Inside a rover's body, one part carries the electronics, holds up the rear deck and closes the top of a greased gear case. With the case's centre as datum, it is held by four M4 threads at x = ±56, y = ±25. Four circuit boards have 64 x 82 hole patterns centred at ±69, ±106; a fifth has 132 x 92 at the centre. All need M3 fixings and at least 7 mm of air below. A hub and an inertial unit are screwed on from below with M3, on the centreline at y = -151, -59, 62 and 102. M4 pillars for the deck stand at (±95, 0) and (±24, 148), and can bring 30 N to the rear pair. Bearing plates leave 242 mm of width; stay within 165 of the centre lengthways, so that cables can pass the ends. Two cables need tying down near the rear. Yearly need: one.

The rear pillars stand 123 mm beyond the nearest screws, so stiffness lengthways decides the shape. A flat 2 mm sheet would sag 30 N × 123³ / (3 × 70,000 × 152) = 1.7 mm. Turning both long edges up to a height of 16 mm raises the section from 152 to about 4260 mm⁴, and the sag falls below 0.1 mm.

It is therefore one laser-cut blank of 5052 with two bends, 228 × 316 mm, left bare because it sits indoors. The middle has no large opening, since it is the gear case's lid.

Twenty holes of 4.2 mm take clinched M3 standoffs. They stay put when a board is changed, with no nut to hold underneath. Pillars and modules have plain clearance holes for screws from below. Two pairs of 4 mm holes at y = 126 leave a bridge of metal between them, and a cable tie loops round each.

The model, in build123d:

```python
"""Tray."""

from collections import namedtuple
from build123d import *

PZ = (0, 0, 1)
NZ = (0, 0, -1)
BOTH = (-1, 1)
HANGING = (Align.CENTER, Align.CENTER, Align.MAX)
PITCH = {2: 0.4, 2.5: 0.45, 3: 0.5, 4: 0.7, 5: 0.8, 6: 1}  # ISO 261 coarse
CLEARANCE = {2: 2.4, 2.5: 2.9, 3: 3.4, 4: 4.5, 5: 5.5}  # ISO 273 medium
COUNTERBORE = {3: 6, 4: 7.5}
STANDOFF_D = 4.2
SHEET, BEND_R = 2, 2
HALF_W = 135
IN_W = HALF_W - SHEET
TRAY_W, TRAY_L, TRAY_Z, TRAY_FLANGE = 228, 316, 30, 16
PILLARS = [(-95, 0), (95, 0), (-24, 148), (24, 148)]
TRAY_BRIDGE = (17, 126)
DRIVE_BOARD, DRIVE_BOARD_AT, POWER_BOARD, BOARD_EDGE = (72, 90), (69, 106), (140, 100), 4
USB_HUB, USB_HUB_Y, IMU, IMU_Y, EAR = (40, 82, 24), -105, (30, 30, 14), 82, 10
QUARTERS = [(1, -1), (1, 1), (-1, 1), (-1, -1)]  # signs of x and y at corners 1 to 4
PLATE_T = 12
CARRIER_X = 50
CHEEK_X = IN_W - PLATE_T
TRAY_SCREW = 25
Bore = namedtuple("Bore", "kind d at along depth through head")


def plain(d, points, along, depth):
    return [Bore("drill", d, p, along, depth, True, None) for p in points]


def clear(size, points, along, depth, sunk=0):
    """Clearance holes for a screw size, counterbored if sunk."""
    return [Bore("drill", CLEARANCE[size], p, along, depth, True, (COUNTERBORE[size], sunk) if sunk else None) for p in points]


def board_corners(size):
    return [(s * (size[0] / 2 - BOARD_EDGE), t * (size[1] / 2 - BOARD_EDGE)) for s in BOTH for t in BOTH]


def core_depth(hole):
    """How deep a blind hole is drilled."""
    return hole.depth + (3 * PITCH[hole.d] if hole.kind == "tap" else 0)


STANDOFFS = [(s * DRIVE_BOARD_AT[0] + x, t * DRIVE_BOARD_AT[1] + y) for s, t in QUARTERS for x, y in board_corners(DRIVE_BOARD)] + board_corners(POWER_BOARD)
EAR_Y = [y + s * (size[1] + EAR) / 2 for y, size in ((USB_HUB_Y, USB_HUB), (IMU_Y, IMU)) for s in BOTH]
PLATE_MIDDLES = (CARRIER_X + PLATE_T / 2, CHEEK_X + PLATE_T / 2)
TRAY_SCREWS = clear(4, [(s * PLATE_MIDDLES[0], t * TRAY_SCREW, TRAY_Z + SHEET) for s, t in QUARTERS], NZ, SHEET)
PILLAR_SCREWS = clear(4, [(*p, TRAY_Z) for p in PILLARS], PZ, SHEET)
MODULE_SCREWS = clear(3, [(0, y, TRAY_Z) for y in EAR_Y], PZ, SHEET)
TIE_HOLES = plain(4, [(s * TRAY_BRIDGE[0] + 4 * t, TRAY_BRIDGE[1], TRAY_Z) for s, t in QUARTERS], PZ, SHEET)
TRAY_HOLES = TRAY_SCREWS + PILLAR_SCREWS + MODULE_SCREWS + TIE_HOLES + plain(STANDOFF_D, [(*p, TRAY_Z) for p in STANDOFFS], PZ, SHEET)


def mouth(hole):
    return Plane(hole.at, z_dir=-Vector(hole.along)).location


def drill(holes):
    for hole in holes:
        with Locations(mouth(hole)):
            Cylinder(hole.d / 2, hole.depth, align=HANGING, mode=Mode.SUBTRACT)
            if hole.head:
                Cylinder(hole.head[0] / 2, hole.head[1], align=HANGING, mode=Mode.SUBTRACT)
            if not hole.through and hole.kind == "ream":
                with Locations((0, 0, -hole.depth)):  # the drill's point
                    Cone(0, hole.d / 2 - 0.1, 0.3 * (hole.d - 0.2), align=HANGING, mode=Mode.SUBTRACT)
            elif not hole.through:
                Cylinder((hole.d - PITCH[hole.d]) / 2, core_depth(hole), align=HANGING, mode=Mode.SUBTRACT)


def outline(points, plane=Plane.XY):
    """A closed sketch through (u, v) or (u, v, corner radius)."""
    with BuildSketch(plane) as sketch:
        with BuildLine():
            Polyline(*[p[:2] for p in points], close=True)
        make_face()
        for u, v, radius in (p for p in points if len(p) == 3):
            fillet(sketch.vertices().sort_by_distance((u, v, 0))[0], radius)
    return sketch.sketch


def mirrored(points):
    """The points and their mirror images in u, once round."""
    return [*points, *[(-p[0], *p[1:]) for p in points[::-1]]]


edge, top = TRAY_W / 2, TRAY_Z + TRAY_FLANGE
half = [(edge, TRAY_Z, BEND_R + SHEET), (edge, top), (edge - SHEET, top), (edge - SHEET, TRAY_Z + SHEET, BEND_R)]
with BuildPart() as tray:
    extrude(outline(mirrored(half), Plane.XZ), TRAY_L / 2, both=True)
    drill(TRAY_HOLES)

result = tray.part
```
